Please design the front ring of a welded fan wheel. It guides the air from the eye into the blades and ties the blades' free edges together.

Take distances from the back plate's front face, along the shaft. The wheel is 630 mm across. At its rim the air passage must be 155 mm wide. Twelve blades reach from radius 236 to 311 mm, and their edges will be cut to fit your part. A fixed inlet cone ends at 237 mm, where it is 450 mm across outside. Overlap it by 5 to 10 mm, with about 5 mm of radial gap.

At 1,450 rpm each blade's end bends your part by up to 555 N mm per mm of weld. The tip speed is 48 m/s. Air up to 60 °C, with dust.

The air arrives along the shaft and has to leave outwards, and a sharp corner at the eye would make it break away from the wall. So the wall starts as a short cylinder of 460 mm bore, turns through a 40 mm radius, and runs out to the rim as a cone, 35° from the plane of the wheel.

The cylinder's edge lies 245 mm from the back plate. It overlaps the inlet cone by 8 mm with a 5 mm gap, and its straight part is about 11 mm long, so the gap is not widened by the curve.

Sheet 4 mm thick sees 6 × 555 / 4² = 208 MPa if one side of a weld takes all the bending. S235 would be near yield, so I choose S355 in a cold-forming grade.

The shape is round and open, which suits spinning over a plain mandrel. The bottom is then parted off, and the eye stays plain, without a rolled edge.

CAD program (CadQuery, mm):

```python
"""Shroud. Z = 0 is the eye's edge; Z rises towards the back plate, whose front face is at Z = 245."""

from math import cos, radians, sin, tan
import cadquery as cq

WHEEL_D = 630
SHROUD_T = 4
EYE_R, SHROUD_SLOPE, NOSE_R, SHROUD_DEPTH = 230, 35, 40, 90


def shroud_profile():
    """From the plain eye, over the nose to the rim."""
    t = SHROUD_T
    slope = radians(SHROUD_SLOPE)
    rim = WHEEL_D / 2 - t * sin(slope)
    knee = SHROUD_DEPTH - (rim - EYE_R) * tan(slope)
    turn = radians(90 - SHROUD_SLOPE)
    nose_z = knee - NOSE_R * tan(turn / 2)

    def nose(radius, angle):
        return (EYE_R + NOSE_R - radius * cos(angle), nose_z + radius * sin(angle))

    return (
        cq.Workplane("XZ")
        .moveTo(EYE_R, 0)
        .lineTo(EYE_R, nose_z)
        .threePointArc(nose(NOSE_R, turn / 2), nose(NOSE_R, turn))
        .lineTo(rim, SHROUD_DEPTH)
        .lineTo(WHEEL_D / 2, SHROUD_DEPTH - t * cos(slope))
        .lineTo(*nose(NOSE_R - t, turn))
        .threePointArc(nose(NOSE_R - t, turn / 2), (EYE_R + t, nose_z))
        .lineTo(EYE_R + t, 0)
        .close()
    )


result = shroud_profile().revolve(360, (0, 0, 0), (0, 1, 0))
```
